On a slide with crossed-roller rails, a small plastic rack keeps each roller cage from creeping. It is glued on top of the fixed rail; we need a piece that sets its position and holds its end down.

Datum: a rail screw hole at the rail's top face, x along the rail, y toward the rollers. The rail top runs from y = −6 to 8 mm. The hole is 5.2 mm, counterbored 9.5 mm wide and 5.2 deep, above an M4 thread that starts 15 mm down. The rack is 1.5 mm high, with its plain back at y = 5 and tooth tips at 7.5. It ends at x = 4, or at −4 at the other end; one piece must suit both. The carriage passes 3 mm above the rail top. Tooth forces are a few newtons, in clean air. 600 a year.

Only 3 mm of height is free, so the holder is a 2.4 mm plate with a countersunk M4 hole: the screw head ends flush and 0.6 mm remains under the carriage.

A 9.3 mm boss underneath drops into the rail's 9.5 mm counterbore and places the holder within 0.1 mm. It is 4 mm long in a 5.2 mm recess, so the plate bears on the rail and the boss does not bottom.

Under the tip, a rebate 1.5 mm high starts at y = 5. Its shoulder sets the back of the rack and so the tooth mesh; the 0.9 mm lip above keeps the rack from lifting. The outline is symmetrical about the screw, so one piece fits either end.

It is milled from aluminium bar, which is ample for a few newtons, then tumbled and anodised red.

CAD program (CadQuery, mm):

```python
"""Rack holder. The rebate under its tip sets the rack's mesh and holds its end down."""

import cadquery as cq

CLEAR = {3: 3.4, 4: 4.5, 5: 5.5, 6: 6.6}
SINK = 2.24  # ISO 10642 head over thread diameter
SHOULDER_OUT = 111
RAIL_W = 14
PAIR_W = 31
RAIL_HOLE = 6
RAIL_BORE = 9.5
GUIDE_Y = SHOULDER_OUT + PAIR_W / 2
FIXED_Y = SHOULDER_OUT + RAIL_HOLE
HOLDER_W = 12
HOLDER_TIP = 10
HOLDER_T = 2.4
HOLDER_BOSS = 4
MODULE = 0.4
PINION_TEETH = 12
PINION_R = MODULE * PINION_TEETH / 2
RACK_W = 2.5
RACK_T = 1.5
RACK_BACK = PINION_R - MODULE + RACK_W

back, tip = GUIDE_Y - RACK_BACK - FIXED_Y, RAIL_W - RAIL_HOLE
side = [(HOLDER_W / 2, -RAIL_HOLE), (HOLDER_W / 2, back - 1), (HOLDER_TIP / 2, tip)]

rebate = (
    cq.Workplane("XY")
    .box(HOLDER_W, tip - back, RACK_T, centered=(True, False, False))
    .translate((0, back, 0))
)
boss = cq.Workplane("XY").circle((RAIL_BORE - 0.2) / 2).extrude(-HOLDER_BOSS)

result = (
    cq.Workplane("XY")
    .polyline(side + [(-x, y) for x, y in reversed(side)])
    .close()
    .extrude(HOLDER_T)
    .cut(rebate)
    .union(boss)
    .faces(">Z")
    .workplane(origin=(0, 0, 0))
    .cskHole(CLEAR[4], SINK * 4, 90)
)
```
